- Keeps rain out where a radio's wires enter a robot's turret.
- The radio has a flat base, 136 x 86 mm. Four M5 screws, 90 x 56 apart about its middle, pull it against a painted aluminium plate.
- In the plate, a 30 mm hole for the wires lies on the same middle.
- The plate ends 60 mm to one side of that middle, 69 to the other and 45 above it.
- The screwed joint is to close to a gap of about 0.8 mm.
- Outdoors, −20 to +40 °C, with sun on the edges.
- 30 a year, plus spares.

EPDM stands weather and frost, and a flat joint needs only a flat ring, so I cut it from 1 mm sheet. Closing to 0.8 squeezes it by a fifth.

- Outside it is 108 x 74, not the radio's full 136 x 86. It then ends 6 mm inside the plate's nearest edge and is backed everywhere.
- The middle is cut away to 76 x 48, well clear of the wire hole. Less rubber under the same four screws means more pressure on what is left.
- The frame is 16 wide at the ends and 13 along the sides. The opening's corners are rounded to 10, which leaves about 9 mm of rubber between each screw hole and the opening.
- The screw holes are 5.5, so the screws also hold the gasket in place during fitting.

CAD program (FreeCAD, mm):

```python
"""Radio gasket."""

import FreeCAD as App
import Part
from FreeCAD import Vector

CLEAR = {3: 3.4, 4: 4.5, 5: 5.5, 6: 6.6, 8: 9, 10: 11}


def grid(xs, ys, centre=(0, 0)):
    return [(centre[0] + x, centre[1] + y) for x in xs for y in ys]


def both(size):
    return -size, size


SEAL_T = 1
RADIO_SCREWS = grid(both(45), both(28))


def window(x0, x1, y0, y1, radius):
    """A rectangular face with rounded corners."""
    corners = [
        (x1 - radius, y1 - radius, 0),
        (x0 + radius, y1 - radius, 90),
        (x0 + radius, y0 + radius, 180),
        (x1 - radius, y0 + radius, 270),
    ]
    arcs = [Part.makeCircle(radius, Vector(x, y, 0), Vector(0, 0, 1), a, a + 90) for x, y, a in corners]
    edges = []
    for arc, after in zip(arcs, [*arcs[1:], arcs[0]]):
        edges += [arc, Part.makeLine(arc.Vertexes[-1].Point, after.Vertexes[0].Point)]
    return Part.Face(Part.Wire(edges))


outside = window(-54, 54, -37, 37, 6)
openings = [window(-38, 38, -24, 24, 10)]
screws = RADIO_SCREWS
size = 5
thickness = SEAL_T

part = outside.extrude(Vector(0, 0, thickness))
for opening in openings:
    part = part.cut(opening.extrude(Vector(0, 0, thickness)))
for x, y in screws:
    part = part.cut(Part.makeCylinder(CLEAR[size] / 2, thickness, Vector(x, y, 0)))

result = part
Part.show(result)
```
